Juice leaves a screw press through this part while pips and anything over 1.2 mm stay behind. It covers an opening 14 mm long and 37 mm wide in the underside of a clear plastic housing with a 43 mm bore, and must lie flush in that bore, because the screw's crest sweeps past at 21.1 mm radius; from the opening's edges the housing offers wall to hold it for 8 mm behind, 3 mm in front, and up to 80° round from the bottom on either side. Pulp presses on it with an estimated 0.8 N/mm², in citrus juice and washing-up water, and 100,000 are made a year.

Stainless 304 sheet, 0.38 mm thick, stands the acid and is thin enough to perforate finely. It is punched flat, rolled to the 21.5 mm bore radius, deburred and passivated.

Holes of 1.0 mm keep out the 1.2 mm bits. There are 189 at 1.8 mm pitch, 148 mm² in all, with 0.8 mm of metal between them. Hoop stress is 0.8 × 21.5 / 0.38 = 45 MPa in plain sheet, or about 102 MPa where only 0.8 of every 1.8 mm is metal. Annealed 304 carries that.

The sheet is 20 mm long and spans 150°, so plain margins lie on the wall all round. Each end margin has four 2.5 mm holes for the housing's plastic to fill. The hoop pull of 0.8 × 21.5 × 14 = 241 N puts 12 MPa of shear on four such pegs.

The part in FreeCAD (millimetres):

```python
"""Strainer, in place in the housing: x runs backward along the bore's axis, z up, and the opening lies from x = -34 to -20."""

import FreeCAD as App
import Part
from FreeCAD import Vector
from math import cos, degrees, pi, radians, sin

SHOULDER_X = -34
CONE_BORE = 21.5
STRAINER_X, STRAINER_T, STRAINER_ARC, SIEVE_X = (-36.5, -16.5), 0.38, 150, (SHOULDER_X, -20)  # moulded into the housing, flush with its bore
HOLE_D, HOLE_PITCH, HOLE_ROWS, HOLE_COLUMNS = 1, 1.8, 7, 27
ANCHOR_D, ANCHORS, ANCHOR_PITCH = 2.5, 4, 4.5  # the housing's wall keys through a row of holes in each end margin


def sector(x, r0, r1, a0, a1):
    """The part of a ring between two angles."""

    def point(r, a):
        return Vector(x, r * cos(radians(a)), r * sin(radians(a)))

    middle = (a0 + a1) / 2
    edges = [
        Part.Arc(point(r0, a0), point(r0, middle), point(r0, a1)).toShape(),
        Part.LineSegment(point(r0, a1), point(r1, a1)).toShape(),
        Part.Arc(point(r1, a1), point(r1, middle), point(r1, a0)).toShape(),
        Part.LineSegment(point(r1, a0), point(r0, a0)).toShape(),
    ]
    return Part.Face(Part.Wire(edges))


def strainer_blank(thickness=STRAINER_T, x=STRAINER_X):
    profile = sector(x[0], CONE_BORE, CONE_BORE + thickness, -90 - STRAINER_ARC / 2, -90 + STRAINER_ARC / 2)
    return profile.extrude(Vector(x[1] - x[0], 0, 0))


def sieve_holes():
    """Holes (diameter, x, arc length) in staggered columns."""
    first = SIEVE_X[1] - HOLE_PITCH / 2
    return [(HOLE_D, first - (i + j % 2 / 2) * HOLE_PITCH, (j - (HOLE_COLUMNS - 1) / 2) * HOLE_PITCH * cos(pi / 6)) for j in range(HOLE_COLUMNS) for i in range(HOLE_ROWS)]


def anchor_holes():
    arc = radians(STRAINER_ARC / 2) * CONE_BORE - ANCHOR_D
    return [(ANCHOR_D, sum(STRAINER_X) / 2 + (i - (ANCHORS - 1) / 2) * ANCHOR_PITCH, side * arc) for side in (-1, 1) for i in range(ANCHORS)]


holes = sieve_holes() + anchor_holes()

r = CONE_BORE + STRAINER_T / 2
pins = [
    Part.makeCylinder(d / 2, 2, Vector(x, 0, -r - 1)).rotated(Vector(0, 0, 0), Vector(1, 0, 0), degrees(s / r))
    for d, x, s in holes
]

result = strainer_blank().cut(pins)
Part.show(result)
```
